Each side of a toy robot's head has a round blue ear that glows from a lamp inside. The head's front and back shells meet on a plane through the ear's axis. Distances run outward along that axis from the head's centre.
- Half of a 25.5 mm hole is cut in each shell. The head's outside is slightly domed there, and lies at 42.4 to 42.8 mm round the hole's edge.
- Behind the hole a wall faces outward at 38.6 mm, with a 22 mm window for the light.
- Above and below, shelves have slots from 38.7 to 40.1 mm, 6.2 mm wide across the seam; the slots' ends are 29.4 mm apart.
- The ear must not come out when a child pulls at it, and no fixing may show.
- 120,000 a year, for left and right.

The seam can do the fixing. The lens has two tabs, 29 mm over their ends, 6 mm wide and 1.2 mm thick. They lie in the slots of one shell and are locked when the other closes over them, without screw or glue. A flange of 26.8 mm diameter is larger than the hole and covers the joint from inside.

Outside, the lens is a dome of rings that step up to 48.2 mm, about 5.5 mm proud of the head. Inside it is hollowed to follow them, so the wall stays thin and the light reaches the middle.

It is moulded in blue clear polystyrene for its gloss and low price. The shape is the same either way up, so one mould serves both ears.

The part in build123d (millimetres):

```python
"""Ear lens. A stepped dome about z, which points out of the head."""

from build123d import *

EAR_R = 12.6
EAR = [(EAR_R, 44), (11.6, 44.1), (11.4, 44.8), (10.3, 44.9), (10.1, 45.5), (9, 45.6), (8.8, 46.1), (6.2, 46.3), (5.9, 47.4), (3.2, 47.7), (3, 48), (0, 48.2)]
EAR_TAB_X, EAR_TAB, EAR_FLANGE_R = 38.8, (29, 6, 1.2), 13.4
LENS_WALL = 1.2

length, width, thick = EAR_TAB
inner = [(0, 46.8), (4.6, 46.2), (5.2, 45), (8.2, 44.4), (11.2, 42.6), (EAR_R - LENS_WALL + 0.1, EAR_TAB_X)]
with BuildPart() as lens:
    with BuildSketch(Plane.XY.offset(EAR_TAB_X)):
        RectangleRounded(width, length, 1)
        Circle(EAR_FLANGE_R)
        Circle(EAR_R - 0.5, mode=Mode.SUBTRACT)
    extrude(amount=thick)
    with BuildSketch(Plane.XZ):
        Polygon((EAR_R + 0.08, EAR_TAB_X), *EAR, *inner, align=None)
    revolve(axis=Axis.Z)

result = lens.part
```
